Air enters a robot vacuum's fan through a 26 mm hole in its flat top, 58 mm across. A duct with a matching 26 mm hole lies above it, 44 mm wide, with a gap of 1.4 mm between the two faces. The joint must hold 3,500 Pa of suction. The fan stands on rubber mounts and trembles at 30,000 rpm, and little of that should reach the duct. The duct is lowered onto the fan during assembly, then slides 2.5 mm sideways into its place, and may sit a few tenths of a millimetre off centre. 50,000 seals are needed a year.

A hard seal would pass the fan's tremble into the duct, so I use soft open-cell foam. A sheet 2 mm thick is squeezed to 1.4 mm, or 30%, which closes the pores enough for a short suction joint. At about 8 kPa, the ring's 518 mm² pushes with only 4 N, little load for the rubber mounts.

The hole is 28 mm, 1 mm clear of the inlet all round, so an off-centre duct does not draw foam into the air stream. The outside is 38 mm. That makes a sealing band 5 mm wide and keeps it 3 mm inside the duct's edges.

A flat ring needs no mould. It is cut from sheet with a steel-rule die. The sheet has an adhesive back, which sticks the ring to the fan's top before the duct goes on. The sliding duct could drag a loose ring up to 2.5 mm, past its 1 mm of clearance and over the inlet.

The part in OpenSCAD (millimetres):

```openscad
// Fan gasket.

$fn = 192;

outside = 38;
inside = 28;
thickness = 2;
eps = 0.01;

module die_cut(thickness) {
    difference() {
        linear_extrude(thickness) children(0);
        translate([0, 0, -eps])
            linear_extrude(thickness + 2 * eps) children(1);
    }
}

die_cut(thickness) {
    circle(d = outside);
    circle(d = inside);
}
```
